Rear wall of a vacuum drying chamber. It closes a rectangular tube and carries the ports for pump, gauge and lamp.

Positions are from the chamber's axis, x right and z up, seen from the front.

- The tube is 280 x 300 inside with R20 corners, and 2.5 mm thick. This wall closes its rear end, flush with the outside.
- Two ports with 14 mm spigots at x -100, z 30 and 76; their bodies are 20 across. One port with a 30 mm spigot at x 0, z 95; its body is 42 across.
- Two upright stiffeners stand on the outside, between 45 and 48 mm either side of the axis.
- Atmosphere presses with 0.1 N/mm², or 8.4 kN in all.
- Wall at 200 °C in use, 250 in a fault.
- Vacuum-tight; no fixing may pierce it. The inside is wiped with alcohol.
- 1,000 a year.

Between stiffeners and side walls the widest free strip is 140 - 48 = 92 mm. With 2.5 mm of 304 that gives 0.1 x 92² / (2 x 2.5²) = 68 MPa, against a proof strength of about 118 at 250 °C. At 2 mm it would be 106, too close for a wall that is heated and pumped down in every run.

The plate is flat, 285 x 305 with R22.5, exactly the tube's outer outline. It lies on the tube's end, and the seam can be welded from inside, where it leaves no crevice towards the vacuum.

Laser cutting makes outline and holes in one set-up. The three holes are 14.2, 14.2 and 30.2 mm, 0.2 over their spigots, so each port locates itself before it is welded. There are no others: whatever else the wall carries is welded blind to its outside. The finished chamber is passivated, since weld heat spoils the steel's resistance.

The part in CadQuery (millimetres):

```python
"""Liner back."""

import cadquery as cq

CHAMBER_W = 280
CHAMBER_H = 300
CHAMBER_R = 20
WALL = 2.5
LINER_W, LINER_H, LINER_R = CHAMBER_W + 2 * WALL, CHAMBER_H + 2 * WALL, CHAMBER_R + WALL
STUB_SPIGOT = 14
STUBS = {"pump": (-100, 30), "gauge": (-100, 76)}  # x, z; air is let in through the pump port too, and the lip of a shelf in the chamber, 6 mm before it, breaks the jet
LAMP_AT = (0, 95)
LAMP_SPIGOT = 30

back = (
    cq.Workplane("XZ")
    .rect(LINER_W, LINER_H)
    .extrude(WALL)
    .edges("|Y")
    .fillet(LINER_R)
    .pushPoints(list(STUBS.values()))
    .circle((STUB_SPIGOT + 0.2) / 2)
    .cutBlind(WALL)
    .pushPoints([LAMP_AT])
    .circle((LAMP_SPIGOT + 0.2) / 2)
    .cutBlind(WALL)
)

result = back
```
